A lifting mechanism in a warehouse robot stands on four pivot blocks, and each block needs a support on the inner face of a vertical 6 mm steel web, which may be slotted. Measured from that face, the block's centre line is 18.9 mm away and its near side 6.4 mm; its underside is 104 x 25 mm, lies 30 mm below the pivot axis and is held by two M10 screws 80 mm apart along the web. The pivot loads the block with up to 6 kN, at 37 degrees to the horizontal, a moving link passes 39 mm from the web, and all four undersides must lie in one plane after the frame is welded; 1,200 supports are needed a year.

The support has to be strong at the web and accurate under the block, and welding spoils the second. I cut it from 15 mm S235 plate, 112 x 34 mm, with a 24 mm long tab that enters the web 5 mm and locates it for welding.

Once the frame is welded, 2 mm is milled off the top of all four ledges in one plane. The cut stops 5 mm from the web. A 4 mm fillet weld along the upper edge therefore stays whole, and the block, 6.4 mm away, still sits fully on the milled face.

The vertical part of the load is 6 x sin 37° = 3.6 kN. At the step, 13.9 mm from the block's centre line, it bends a section 112 x 13 mm: 50 N m / 3,155 mm³ = 16 MPa. The two M10 holes are tapped through 13 mm of steel, so no nuts are needed below. At 34 mm wide the ledge stays 5 mm clear of the moving link.

CAD program (CadQuery, mm):

```python
"""Pivot ledge. Its seat is milled on the finished frame, all four in one plane, and ends short of the upper fillet weld to the web."""

import cadquery as cq

ENDS = (-1, 1)  # rear, front
FACING = 2
TAB_H = 5
WEB_X = 192
BUSH_FLANGE = 1.5
END_PLAY = 0.2
BLOCK_L = 104
BLOCK_T = 25
BLOCK_SCREW = 40
LINK_T = 15
LEDGE_T, LEDGE_W, LEDGE_TAB, LEDGE_LAND = 15, 34, 24, -5
TIE_X = 104
UPPER_LINK_X = TIE_X + LINK_T + END_PLAY + BUSH_FLANGE
LOWER_LINK_X = UPPER_LINK_X + LINK_T + END_PLAY + BUSH_FLANGE
RING_L = 8
LOWER_BLOCK_X = LOWER_LINK_X + LINK_T + END_PLAY + RING_L + BLOCK_T / 2

plate = cq.Workplane("XY", origin=(-LEDGE_W, 0, 0)).box(
    LEDGE_W, BLOCK_L + 8, LEDGE_T, centered=(False, True, False)
)
tab = cq.Workplane("XY").box(2 * TAB_H, LEDGE_TAB, LEDGE_T, centered=(True, True, False))
holes = (
    cq.Workplane("XY")
    .pushPoints([(LOWER_BLOCK_X - WEB_X, end * BLOCK_SCREW) for end in ENDS])
    .circle(10 / 2)
    .extrude(LEDGE_T)
)
seat = cq.Workplane("XY", origin=(-LEDGE_W, 0, LEDGE_T - FACING)).box(
    LEDGE_W + LEDGE_LAND, 2 * BLOCK_L, FACING, centered=(False, True, False)
)

result = plate.union(tab).cut(holes).cut(seat)
```
